Please design the spacer that holds an electronics box to its back cover. One stands in each corner.

The cover is 3 mm plate and the box's far wall is 1.5 mm sheet. Their inner faces must stay 88.5 mm apart. Both have 3.4 mm holes on the spacer's axis, for M3 × 8 screws. The box comes off for service while the spacer stays on the cover, so the outer screw is undone again and again.

A socket frame passes 6 mm from the axis, and the box's side wall is 6.5 mm away. The spacer carries only the box's weight and the knocks of a worn device, in dry indoor air. Eight are needed a year.

An 8 mm round bar keeps 2 mm clear of the socket frame and leaves a 2.5 mm wall around an M3 thread. In 6061-T6 it is light and taps easily.

The bar keeps its drawn surface. It is only faced to 88.5 mm, chamfered 0.3 mm and tapped at both ends, so the length is the one dimension that needs care; four equal posts keep the box square to the cover.

Both threads are 10 mm deep. The screw through the cover takes 8 − 3 = 5 mm of thread, and the one through the box wall takes 6.5 mm. That is over twice the screw's diameter at the end that is opened often, and neither screw bottoms. Both ends are alike, so the post can't be fitted the wrong way round.

The model, in CadQuery:

```python
"""Box post."""

import cadquery as cq

EDGE = 0.3
POST_THREAD = 10
TAP_DRILL = {3: 2.5, 4: 3.3, 5: 4.2, 6: 5, 10: 8.5}
COVER_X = 162
COVER_T = 3
BOX_X = (COVER_X + COVER_T, 255)
BOX_T = 1.5
BOX_POST_D = 8


def tapped(d, deep):
    """Blind threads, with the drill's run-on."""
    drill = TAP_DRILL[d]
    point = deep + 3
    return (
        cq.Workplane("XZ")
        .polyline(
            [
                (0, 0),
                (d / 2, 0),
                (d / 2, deep),
                (drill / 2, deep),
                (drill / 2, point - 0.3 * drill),
                (0, point),
            ]
        )
        .close()
        .revolve(360, (0, 0), (0, 1))
    )


BOX_POST_L = BOX_X[1] - BOX_X[0] - BOX_T
d = BOX_POST_D
length = BOX_POST_L
thread = 3
deep = POST_THREAD

hole = tapped(thread, deep)

result = (
    cq.Workplane("XY")
    .circle(d / 2)
    .extrude(length)
    .edges("%CIRCLE")
    .chamfer(EDGE)
    .cut(hole)
    .cut(hole.mirror("XY", (0, 0, length / 2)))
)
```
